An electric steering rack must be carried between two frame rails of an unmanned 3 t vehicle. The rails are 50 mm square steel tubes with level tops, their centres 250 mm to each side of the middle. From a datum on the middle line under the rack's axis, with x along the vehicle, the rack's four feet have 11 mm holes at x 50 and 160, y ±150, and are 12 mm thick. The axis lies 100 mm above the feet's undersides. Posts on the rails leave x from -140 to 310 free. The rack pushes sideways with up to 12 kN, either way, in mud and water. Ten are needed a year.

The push acts 100 mm above the feet, so besides 12 kN of shear it brings a tilting moment of 1.2 kN·m. The foot screws turn that into a pair of 4 kN forces, 300 mm apart. The rack's axis also lies 105 mm along the vehicle from the screws' middle, so the push turns the rack flat on the plate with 1.26 kN·m. That raises the shear on the worst screw from 3 to 4.1 kN.

A flat plate across both rails is enough: laser-cut S355, 170 x 530 x 12.7 mm. It covers 40 mm of each rail and leaves 10 mm of the rail's top for the weld. With 2.7 kN at the rails' inner edges, 75 mm from the screws, the bending is 200 N·m. Across the 150 mm left between the screw holes that is 50 MPa. The turning moment bends the plate in its own plane, where it is 170 mm deep, and adds only about 4 MPa there.

The thickness also gives the M10 threads more than one diameter of length, so no nuts are needed underneath. The holes lie 30 mm from the long edges. A 90 x 200 mm window in the middle saves 1.7 kg where the bending is smaller; its corners have a 30 mm radius.

The part in CadQuery (millimetres):

```python
"""Rack plate."""

import cadquery as cq

T13 = 12.7
TUBE = 50
RAIL_Y = 250
BAY = 2 * RAIL_Y - TUBE
RACK_FEET = [(x, y) for x in (50, 160) for y in (-150, 150)]

plate = (
    cq.Workplane("XY", origin=(105, 0, 0))
    .box(170, BAY + 2 * TUBE - 20, T13, centered=(True, True, False))
    .edges("|Z")
    .fillet(5)
)

window = (
    cq.Workplane("XY", origin=(105, 0, -1))
    .box(90, 200, T13 + 2, centered=(True, True, False))
    .edges("|Z")
    .fillet(30)
)

holes = cq.Workplane("XY").pushPoints(RACK_FEET).circle(10 / 2).extrude(T13)

result = plate.cut(window).cut(holes)
```
